- Job: carries the foot of a gas spring beside the steel mast of a patient lift. There is one on each side of the mast.
- Datum: the spring's upright axis, where it meets the shelf's top.
- Spring foot: 48 × 24 mm, long side across the machine, with two M5 screws 17 mm either side of the axis. Its flange is 7 mm thick.
- Mast: its flat side face is 86 mm inboard of the axis and reaches 24 mm ahead and behind, where the rounded corners begin.
- Below: an upright steel rib, 6 mm thick and 82 mm deep, runs 98 mm out from the mast, 6 to 12 mm behind the axis.
- Two M10 bolts with 16 mm heads go in from above, 61 mm inboard of the axis, one 10 mm ahead of it and one 36 mm behind. They must pass the shelf.
- Load: 300 N straight down.
- Indoors. 100 a year.

The load is small but stands 86 mm off the mast, and two bolts must pass close by. I cut the shelf by laser from 6 mm S235, which welds to mast and rib and is powder-coated with them.

The outer end is 52 × 36 mm, just larger than the spring's foot. The two M5 holes are tapped through the plate, so no nuts are needed beside the rib.

Toward the mast the plate narrows to 18 mm. Its front edge then lies 10 mm from the front bolt's axis, so the 16 mm head passes with 2 mm to spare; the rear bolt's head has 10 mm.

That neck could not work alone: 300 N × 86 mm on a section of 18 × 6 gives about 240 MPa, the steel's yield. The rib under the middle of the neck takes the bending. Turned over, the same plate fits the other side.

CAD program (build123d, mm):

```python
"""Spring shelf.

x runs away from the mast, y to the rear. As drawn, z = 0 is the plate's underside, so the brief's datum lies at z = 6.
"""

from build123d import *

UP = (0, 0, 1)


def pairs(x, *ys):
    """Points at +x and -x, for each y."""
    return [(s * x, y) for y in ys for s in (1, -1)]


MAST_W = 120
GAS_X = 146
SHELF_T = 6
GAS_FOOT_SCREWS = pairs(17, 0)
STAND = (Align.CENTER, Align.CENTER, Align.MIN)
CUT = Mode.SUBTRACT


def level(points, z):
    return [(x, y, z) for x, y in points]


def boss(spots, way, d, length, mode=Mode.ADD):
    with Locations(*[Plane(spot, z_dir=way) for spot in spots]):
        Cylinder(d / 2, length, align=STAND, mode=mode)


def bore(spots, way, d, depth):
    boss(spots, way, d, depth, CUT)


def outline(points, plane=Plane.XY):
    """A polygon; a point's third number rounds that corner."""
    turn = sum(a[0] * b[1] - a[1] * b[0] for a, b in zip(points, points[1:] + points[:1]))
    with BuildSketch(plane) as sketch:
        Polygon(*[p[:2] for p in points[::1 if turn > 0 else -1]], align=None)
        for x, y, r in (p for p in points if len(p) > 2 and p[2] > 0):
            fillet(sketch.vertices().sort_by_distance((x, y, 0))[0], r)
    return sketch.sketch


with BuildPart() as p:
    root = MAST_W / 2 - GAS_X
    extrude(outline([(root, 0), (-46, 0, 10), (-26, -18, 10), (26, -18, 10), (26, 18, 10), (root, 18)]), SHELF_T)  # cut back over the mast's front bolts
    bore(level(GAS_FOOT_SCREWS, 0), UP, 5, SHELF_T)

result = p.part
```
